Design the turning plate that joins a sprue picker's column to its fixed foot, 300 a year. The datum is the turning axis at the plate's underside, which slides on a greased iron face some 96 mm across. A 25 mm centre pin with an 8 mm key passes through, and a 42 mm clamp nut bears on the plate at 20.5 mm height. A 20 mm stop peg hangs below, 22.6 mm to the right and 22.6 mm behind. An index pin slides 36 mm to the left: its collar is 18 mm across, its spring needs room up to 54 mm, and a 12 mm rod goes on upward. The column is a 110 mm square tube with 3 mm walls. It stands 24 mm up, and its front wall's inner face lies 52 mm in front. Four M10 bolts come through that wall at 31 mm to either side, 73 and 118 mm up. So do two M6 screws that hold a bracket on its front, 32 mm to either side and 43 mm up, and two M4 screws 42 mm to the left, 73 and 118 mm up. The joint sees 230 N m forward and 310 N m sideways.

Disc, spigot and index boss all draw in one direction, so a sand casting in A356 makes them together. Only the sliding underside, the boss's top, the seats, holes and threads are machined.

The disc is 186 mm across and 22 mm thick. The column's front wall stands on a milled ledge and is drawn against an upright spigot, 96 mm wide, which fits inside the tube.

Forward bending peaks at the spigot's root, so it is a wedge: 28 mm thick there and 14 mm at its top. If the root took all the load, it would see 230,000 / (96 x 28² / 6) = 18 MPa. An even 14 mm would see 73 MPa, too much for a casting that is shocked at every stroke. A 5 mm fillet eases the root.

The index boss rises to 104 mm. Its 18 mm bore guides the collar and houses the spring, and a 13 mm hole lets the rod pass clear. The peg's hole is 0.02 mm under size for a press fit, and the keyway is broached.

CAD program (CadQuery, mm):

```python
"""Swivel."""

import math
import cadquery as cq

DRAFT, CAST_FILLET = 1.2, 3
LEAD_IN, PRESSED = 0.5, 0.02  # chamfer at each fit; holes for dowels are this much under size
PITCH = {3: 0.5, 4: 0.7, 5: 0.8, 6: 1, 8: 1.25, 10: 1.5, 12: 1.75}
KEY_W = 8
KEY_RISE = 3.3
NECK_H = 106
CENTRE_D = 25
PEG_D = 20
PEG_R = 32
PEG_ANGLE = 45
PEG_IN = 19
PEG_XY = PEG_R * math.sin(math.radians(PEG_ANGLE))
INDEX_R = 36
INDEX_ROOM = 18
INDEX_ROOM_H = 54
INDEX_BOSS_H = 104
INDEX_PASS = 13
DISC_D, DISC_T = 186, 22
SPIGOT_W, SPIGOT_ROOT, SPIGOT_T, SPIGOT_H, LEDGE_Z = 96, 28, 14, 136, DISC_T + 2  # a wedge, thickest at its root
SPIGOT_FILLET, TRAY_THREAD = 5, 16
NUT_D = 42
NUT_SEAT = 20.5
COLUMN_W = 110
COLUMN_WALL = 3
FRONT = -COLUMN_W / 2
KNOBS = [(x, z) for x in (-31, 31) for z in (179, 224)]
SIDE_SCREWS = [(-42, z) for _, z in KNOBS[:2]]
TRAY_SCREWS = [(-32, 149), (32, 149)]


def seat(part, plane, point, d, depth):
    """A reamed or bored hole with its lead-in."""
    return part.copyWorkplane(plane).pushPoints([point]).cskHole(d, d + 2 * LEAD_IN, 90, depth)


def drilled(part, plane, points, d, depth):
    return part.copyWorkplane(plane).pushPoints(points).hole(d, depth)


def tapped(part, plane, points, d, depth):
    """A blind thread, drilled three pitches deeper."""
    part = drilled(part, plane, points, d, depth)
    return drilled(part, plane, points, round(d - PITCH[d] + 0.001, 1), depth + 3 * PITCH[d])


def spigot_section(width, front, back, radius, z):
    return (
        cq.Sketch()
        .rect(width, back - front)
        .vertices()
        .fillet(radius)
        .reset()
        .moved(cq.Location((0, (front + back) / 2, z)))
    )


def swivel_casting():
    """The swivel as cast, its spigot's face not yet milled."""
    face = FRONT + COLUMN_WALL
    disc = cq.Workplane("XY").circle(DISC_D / 2).extrude(DISC_T, taper=DRAFT).faces(">Z").edges().fillet(CAST_FILLET)

    front = face - 4.2
    lean = (SPIGOT_H - DISC_T) * math.tan(math.radians(DRAFT))
    low = spigot_section(SPIGOT_W, front, face + SPIGOT_ROOT, 5, DISC_T)
    high = spigot_section(SPIGOT_W - 2 * lean, front + lean, face + SPIGOT_T, 5 - lean, SPIGOT_H)
    spigot = cq.Workplane("XY").placeSketch(low, high).loft()

    boss = cq.Solid.makeCone(13, 11.2, INDEX_BOSS_H - DISC_T, cq.Vector(-INDEX_R, 0, DISC_T), cq.Vector(0, 0, 1))

    # the edges where the spigot and the boss rise from the disc
    roots = cq.selectors.BoxSelector((-60, -60, DISC_T - 1), (60, 20, DISC_T + 1), boundingbox=True)
    return disc.union(spigot).union(boss).edges(roots).fillet(SPIGOT_FILLET)


def make_swivel():
    face = FRONT + COLUMN_WALL
    top = cq.Workplane("XY", origin=(0, 0, DISC_T + 8))
    under = cq.Workplane(cq.Plane(origin=(0, 0, 0), xDir=(1, 0, 0), normal=(0, 0, -1)))  # its y runs along -y
    front = cq.Workplane("XZ", origin=(0, face, -NECK_H))

    # the column's seat and ledge
    ledge = cq.Workplane("XY", origin=(0, face - 10, LEDGE_Z)).box(
        120, 10, SPIGOT_H + 1 - LEDGE_Z, centered=(True, False, False)
    )
    swivel = swivel_casting().cut(ledge)

    swivel = drilled(swivel, top, [(0, 0)], NUT_D + 1, DISC_T + 8 - NUT_SEAT)
    swivel = seat(swivel, under, (0, 0), CENTRE_D, DISC_T)
    key = cq.Workplane("XY").box(CENTRE_D / 2 + KEY_RISE, KEY_W, DISC_T, centered=(False, True, False))
    swivel = swivel.cut(key)
    swivel = seat(swivel, under, (PEG_XY, -PEG_XY), PEG_D - PRESSED, PEG_IN)
    swivel = seat(swivel, under, (-INDEX_R, 0), INDEX_ROOM, INDEX_ROOM_H)
    swivel = drilled(swivel, under, [(-INDEX_R, 0)], INDEX_PASS, INDEX_BOSS_H)

    swivel = drilled(swivel, front, KNOBS, 10, SPIGOT_ROOT)
    swivel = tapped(swivel, front, TRAY_SCREWS, 6, TRAY_THREAD)
    swivel = tapped(swivel, front, SIDE_SCREWS, 4, 11)
    return swivel


result = make_swivel()
```
